- Grips the toothed side of a belt's cut end. Datum: the cut end, at the belt's land between teeth; x along the belt.
- Belt: HTD 5M, 25 mm wide; teeth 2.06 high with a 1.5 radius, the first at x 1.5, then every 5 mm.
- Clamping partner on the belt's back: two posts, 4.9 mm across, pass through the belt at x 6.5 and 21.5 and must bottom 2.6 mm below the land. An M3 screw inside each reaches 8 mm below the land.
- Room: a slot 27 mm wide, its floor 10.1 mm below the land.
- Pull: up to 455 N, passed on to the posts.
- The squeeze on the belt must not depend on screw torque.
- 1,200 a year; each axis takes two.

Friction alone would need a hard squeeze, so the jaw holds the belt by its teeth. Six grooves at 5 mm pitch share the pull, 455 / 6 = 76 N a tooth. They are 2.2 mm deep for 2.06 mm teeth, and their edges are eased to clear the fillets at the tooth roots.

The posts bottom in 5 mm seats, 2.6 mm deep. That closes the clamp metal on metal, so the screws can be tight without crushing the belt, and the posts carry the pull away.

The jaw is 25 mm wide like the belt, 28 mm long and 9.5 mm thick. It clears the slot's floor by about 0.6 mm, and the M3 screws find 5.4 mm of thread below the seats. It starts at the first tooth's middle, so that groove is open at the end.

It is milled from 6061-T6 flat bar. The holes are tapped before the grooves are cut across them, so the tap starts in whole metal.

The part in CadQuery (millimetres):

```python
"""Belt jaw. Takes six of the belt's teeth; x = 0 is the belt's cut end. z = 0 is the underside of the whole linear axis: the belt's land lies at z = 71.08."""

import math
import cadquery as cq

HEIGHT = 86
AXIS_Z = HEIGHT / 2
BELT_W = 25
BELT_PITCH = 5
BELT_LAND = 0.57
TOOTH_END = 1.5  # from a cut end to the first tooth's middle
TEETH = 36  # of each pulley: 180 mm a turn brings the belt level with the beam's top
PITCH_R = TEETH * BELT_PITCH / (2 * math.pi)
BELT_UNDER = AXIS_Z + PITCH_R - BELT_LAND
JAW_L, JAW_T, JAW_TEETH, JAW_GROOVE, JAW_DEEP, JAW_R, JAW_EASE = 28, 9.5, 6, 3.1, 2.2, 1.5, 0.45
POST_HOLE = 5
POST_SINK = 2.6
CLAMP_HOLES = [TOOTH_END + k * BELT_PITCH for k in (1, 4)]  # from the belt's end

side = cq.Workplane("XZ", origin=(0, BELT_W / 2, 0))
teeth = [(TOOTH_END + k * BELT_PITCH, BELT_UNDER) for k in range(JAW_TEETH)]

grooves = (
    side.pushPoints(teeth)
    .rect(JAW_GROOVE, 2 * JAW_DEEP)
    .extrude(BELT_W)
    .edges("|Y")
    .fillet(JAW_R)
)
eases = side.pushPoints(teeth).polygon(4, JAW_GROOVE + 2 * JAW_EASE).extrude(BELT_W)  # room for the teeth's root fillets

jaw = (
    side.moveTo(TOOTH_END, BELT_UNDER - JAW_T)
    .rect(JAW_L, JAW_T, centered=False)
    .extrude(BELT_W)
    .cut(grooves)
    .cut(eases)
    .copyWorkplane(cq.Workplane("XY", origin=(0, 0, BELT_UNDER)))
    .pushPoints([(x, 0) for x in CLAMP_HOLES])
    .cboreHole(3, POST_HOLE, POST_SINK)  # seats of the clamping partner's posts
)

result = jaw
```
